A greased gear in a robot's elbow is reached from below through a hole in the arm. This part closes that hole.

- The arm's underside has a recess 54.6 mm across and 3 mm deep, with a 32 mm bore in its middle that runs 8.5 mm further up.
- Four M3 threads, 5.8 mm deep, lie in the recess on a 45 mm circle.
- An O-ring of 35 x 1.5 mm lies in a groove in the recess's face and needs a flat, smooth counterface.
- Nothing may stand below the arm's underside, since trays pass there.
- Grease must stay in; it would drip on the customer's work.
- Fitters take it off to reach a motor screw, so it must come off without disturbing the gear.
- There is no load but the seal's pressure.
- Yearly need: 1,200.

The cap has to lie flush in a 3 mm recess and press an O-ring evenly. A turned disc does both: the sealing face and the spigot come from the same lathe operation, so they are square to each other. Free-cutting steel machines fast, and nickel plating protects the face that shows.

The rim is 54 mm across, 0.3 mm clear all round, because the spigot does the centring. That spigot is 31.96 mm in diameter and 3 mm long, with a chamfer to find the bore.

The disc is 3 mm thick, exactly the recess's depth. The tolerances must therefore run one way, 0 to -0.1 mm for the plated disc and 0 to +0.1 mm for the recess, or some caps would stand out. Four countersunk M3 screws sit 1.66 mm deep in it, so no head stands out. They lie outside the O-ring, so their holes can't leak. They hold only the cap, and the gear stays bolted when it comes off.

A flush disc alone would give a fitter nothing to grip if the O-ring sticks, as the gap round it is only 0.3 mm. So two M3 threads run right through the disc, opposite each other on the 45 mm circle and midway between the screw holes. Two of the cap's own screws, turned into them, push it off the recess's face. These threads lie outside the O-ring too, so they can stay open.

The part in CadQuery (millimetres):

```python
"""Elbow cap. Comes off by itself, for grease and for the screw that frees the motor from its wave generator.

Drawn upside down: the spigot points to -z here, and up into the arm when fitted."""

import cadquery as cq

LEAD_IN = 0.5
FIT = 0.02
CLEAR = {3: 3.4, 4: 4.5, 5: 5.5, 6: 6.6, 8: 9}
COUNTERSINK = {3: 6.72, 4: 8.96, 5: 11.2}  # ISO 10642 heads
CAP_SPIGOT_H = 3
CAP_GAP = 0.3
RECESS = 54.6
DEPTH = 3
SPIGOT = 32
HOLES_PCD = 45


def half_section(*corners):
    """The sketch of a round piece, from its corners as (diameter, z)."""
    return cq.Workplane("XZ").polyline([(d / 2, z) for d, z in corners]).close()


def cap_section():
    """From the spigot's end round to the outer face; z = 0 is the seat."""
    rim, spigot, c = RECESS - 2 * CAP_GAP, SPIGOT - 2 * FIT, LEAD_IN
    face = [(rim, DEPTH - c), (rim - 2 * c, DEPTH)]
    return [(0, -CAP_SPIGOT_H), (spigot - 2 * c, -CAP_SPIGOT_H), (spigot, c - CAP_SPIGOT_H), (spigot, 0), (rim, 0), *face, (0, DEPTH)]


lid = (
    half_section(*cap_section())
    .revolve(360, (0, 0), (0, 1))
    .faces(">Z")
    .workplane(origin=(0, 0, DEPTH))
    .polarArray(HOLES_PCD / 2, 0, 360, 4)
    .cskHole(CLEAR[3], COUNTERSINK[3], 90)
    .polarArray(HOLES_PCD / 2, 45, 360, 2)
    .hole(3)  # M3 right through; two of the cap's own screws push it off here
)

result = lid
```
